We need the plate that closes the outside of the left track on a solar panel robot and carries the outer ends of its shafts. Its inner face stands 3 mm outside the belt. Positions are (y forward, z above the glass) from mid-machine, in mm.

The drive shaft runs in a 6001 bearing, 12 × 28 × 8, at (246, 71). The idler's axle, 13.6 across, slides from y −252 to −228 at z 71. The lug that draws it takes two M4 screws at y −276, z 61 and 81. Two spacers, 20 across, at (±152, 95), and three road axles, 12 across, at y 0 and ±148, z 34, all reach 3 mm past the inner face and are tapped M6.

Peak belt pull is 302 N. About 140 N of it reaches the bearing. Both runs of the belt pull on the idler, which puts about 265 N on the lug. The plate comes off on site to change the belt. 200 a year, used wet and in full sun.

The bearing is 8 mm wide, so I take 8 mm 6061-T6 plate and its rings lie flush. The outline is cut by laser and the seat bored to 27.98, a light press. Two M4 threads 18.5 either side of the shaft take 12 mm washers, which overlap the outer ring by 1.5 and keep it in.

Spacers and axles stand in recesses 3 deep with 0.1 of play. They locate the plate when it goes back on after a belt change, and the M6 screws only clamp.

The idler's slot is 14 wide and closed, because this axle is drawn by a lug outside the plate. The tail runs on to y −291 to carry that lug. The plate is 89 deep in the middle and 46 at both ends. A 130 × 26 window lightens it. There are also two 7 mm holes at y ±62.

The model, in build123d:

```python
"""Left outer track plate."""

import math
from build123d import *

CLEAR = {3: 3.4, 4: 4.5, 5: 5.5, 6: 6.6, 8: 9}
LEAD_IN = 0.5
WHEEL_Y = 246
WHEEL_Z = 71
ROAD_Y = 148
ROAD_Z = 34
SPACER_Y, SPACER_Z, SPACER_D = 152, 95, 20
PILOT_DEEP, PILOT_PLAY = 3, 0.1  # spacers and road axles stand in recesses of the outer plate
OUTER_T = 8
PLATE_LOW, PLATE_HIGH, PLATE_WAIST, PLATE_BODY, PLATE_NECK, PLATE_FRONT, PLATE_REAR = 21, 110, 23, 165, 200, 276, -291
WINDOW_L, WINDOW_H, SPARE_Y, SPARE_Z, SPARE_D = 130, 26, 62, 98, 7
KEEPER_R = 18.5
SPIGOT_D = 14
TIGHTEN, SLACKEN = 6, 18  # the idler goes back to tension the belt, and forward until the guide rib passes over both wheels, which takes 16.4
TENSION, TENSION_Y = TIGHTEN + SLACKEN, (SLACKEN - TIGHTEN) / 2 - WHEEL_Y
LUG_Y = -276
LUG_PITCH = 20
BEARING = {6004: (20, 42, 12, 27), 6001: (12, 28, 8, 17.1), 6902: (15, 28, 7, 19.2)}
GRIP_METAL = 0.02
Z = Vector(0, 0, 1)
UP = (Align.CENTER, Align.CENTER, Align.MIN)
SIDES = (-1, 1)


def facing(point, way, across=None):
    """The place whose z axis runs from the point along the way."""
    return Plane(origin=Vector(point), x_dir=across, z_dir=way).location


def outline(corners):
    """A face through corners (x, y), or (x, y, radius) where they are rounded."""
    points, runs = [Vector(c[0], c[1]) for c in corners], []
    for k, corner in enumerate(corners):
        p, radius = points[k], corner[2] if len(corner) > 2 else 0
        back, on = (points[k - 1] - p).normalized(), (points[(k + 1) % len(points)] - p).normalized()
        half = math.radians(back.get_angle(on)) / 2
        reach = radius / math.tan(half)
        runs.append((p + back * reach, p + (back + on).normalized() * (radius / math.sin(half) - radius) if radius else None, p + on * reach))
    edges = []
    for k, (start, middle, end) in enumerate(runs):
        if (start - runs[k - 1][2]).length > 1e-6:
            edges.append(Edge.make_line(runs[k - 1][2], start))
        if middle is not None:
            edges.append(Edge.make_three_point_arc(start, middle, end))
    face = Face(Wire(edges))
    return face if face.normal_at().Z > 0 else -face


def holes(diameter, points, way, depth):
    """Plain holes from the points along the way."""
    with Locations(*[facing(p, way) for p in points]):
        Cylinder(diameter / 2, depth, align=UP, mode=Mode.SUBTRACT)


SPACERS = [(s * SPACER_Y, SPACER_Z) for s in SIDES]
ROAD_AXLES = [(k * ROAD_Y, ROAD_Z) for k in (-1, 0, 1)]
KEEPERS = [(WHEEL_Y + s * KEEPER_R, WHEEL_Z) for s in SIDES]
LUG_SCREWS = [(LUG_Y, WHEEL_Z + s * LUG_PITCH / 2) for s in SIDES]
PLATE_SEAT = BEARING[6001][1] - GRIP_METAL
PILOTS = [*[(p, SPACER_D + PILOT_PLAY) for p in SPACERS], *[(p, BEARING[6001][0] + PILOT_PLAY) for p in ROAD_AXLES]]


def lead_in(part, radius, *levels):
    """Chamfers the mouths of the holes of this radius at these heights."""
    chamfer(part.edges().filter_by(GeomType.CIRCLE).filter_by(lambda e: abs(e.radius - radius) < 0.01 and any(abs(e.center().Z - z) < 0.01 for z in levels)), LEAD_IN)


def plate_outline(front, rear):
    """A side plate: the given corners at the drive wheel, a deep middle for rollers and spacers, and a slim tail."""
    top, low = WHEEL_Z + PLATE_WAIST, WHEEL_Z - PLATE_WAIST
    return outline([*front, (-PLATE_BODY, PLATE_HIGH, 20), (-PLATE_NECK, top, 20), (rear, top, 22), (rear, low, 22), (-PLATE_NECK, low, 20), (-PLATE_BODY, PLATE_LOW, 15), (PLATE_BODY, PLATE_LOW, 15)])


def make_outer_plate():
    """The right one; its face z = 0 looks at the hull."""
    top, low, seat = WHEEL_Z + PLATE_WAIST, WHEEL_Z - PLATE_WAIST, PLATE_SEAT / 2
    with BuildPart() as plate:
        with BuildSketch():
            add(plate_outline([(PLATE_NECK, low, 20), (PLATE_FRONT, low, 22), (PLATE_FRONT, top, 22), (PLATE_NECK, top, 20), (PLATE_BODY, PLATE_HIGH, 20)], PLATE_REAR))
            with Locations((0, WHEEL_Z)):
                SlotOverall(WINDOW_L, WINDOW_H, mode=Mode.SUBTRACT)
            with Locations((TENSION_Y, WHEEL_Z)):
                SlotCenterToCenter(TENSION, SPIGOT_D, mode=Mode.SUBTRACT)
            with Locations((WHEEL_Y, WHEEL_Z)):
                Circle(seat, mode=Mode.SUBTRACT)  # N7 seat of the 6001
        extrude(amount=OUTER_T)
        for p, diameter in PILOTS:
            holes(diameter, [(*p, 0)], Z, PILOT_DEEP)
        lead_in(plate, seat, 0, OUTER_T)
        for diameter in {d for _, d in PILOTS}:
            lead_in(plate, diameter / 2, 0)
        holes(CLEAR[6], [(*p, 0) for p in SPACERS + ROAD_AXLES], Z, OUTER_T)
        holes(SPARE_D, [(s * SPARE_Y, SPARE_Z, 0) for s in SIDES], Z, OUTER_T)
        holes(4, [(*p, 0) for p in KEEPERS + LUG_SCREWS], Z, OUTER_T)
    return plate.part


with BuildPart() as plate:
    add(mirror(make_outer_plate(), Plane.XY, mode=Mode.PRIVATE))

result = plate.part
```
